The flat hub face of a rover's domed wheel is only 1.2 mm of spun aluminium, and it needs stiffening from the inside, where it is flat out to a diameter of 159 mm. On the wheel's axis, a 68 mm hub with a pilot of 23.8 mm presses against this part and holds it and the dome with four M4 screws on a 56 mm circle. With half the rover's weight on one wheel the dome tips against the hub with 21 N m, the drive adds up to 22 N m of torque, and eight are wanted a year.

Without help, the thin face would bend round the edge of the 68 mm hub. A thicker dome would cure that too, but would add mass over the whole wheel and be harder to spin.

A flat ring of 6061, 1.5 mm thick, is bonded to the face. Together they are 2.7 mm thick, and bending stiffness grows with the cube: (2.7/1.2)³ is about 11 times the bare face. The ring is 130 mm across, so it carries the load well beyond the hub and still ends 14 mm short of where the dome starts to curve.

The middle hole is 24 mm, to pass the hub's pilot, and the four screw holes are 4.5. At full torque each screw takes 22/(4 × 0.028) = 196 N, which the two sheets share.

The laser cuts it complete; nothing is bent or machined.

The model, in CadQuery:

```python
"""Dome doubler. Bonded inside the hub face, which would bend round the hub without it."""

import cadquery as cq

CLEARANCE = {2: 2.4, 2.5: 2.9, 3: 3.4, 4: 4.5, 5: 5.5, 6: 6.6}
DOME_DEPTH = 135
DOME_T, DOUBLER_D, DOUBLER_T = 1.2, 130, 1.5
DOME_PILOT, DOME_PCD = 24, 56

DOME_INSIDE = DOME_DEPTH - DOME_T
CAP_FACE = DOME_INSIDE - DOUBLER_T

doubler = (
    cq.Workplane("XY", origin=(0, 0, CAP_FACE))
    .circle(DOUBLER_D / 2)
    .circle(DOME_PILOT / 2)
    .polarArray(DOME_PCD / 2, 20, 360, 4)
    .circle(CLEARANCE[4] / 2)
    .extrude(DOUBLER_T)
)

result = doubler
```
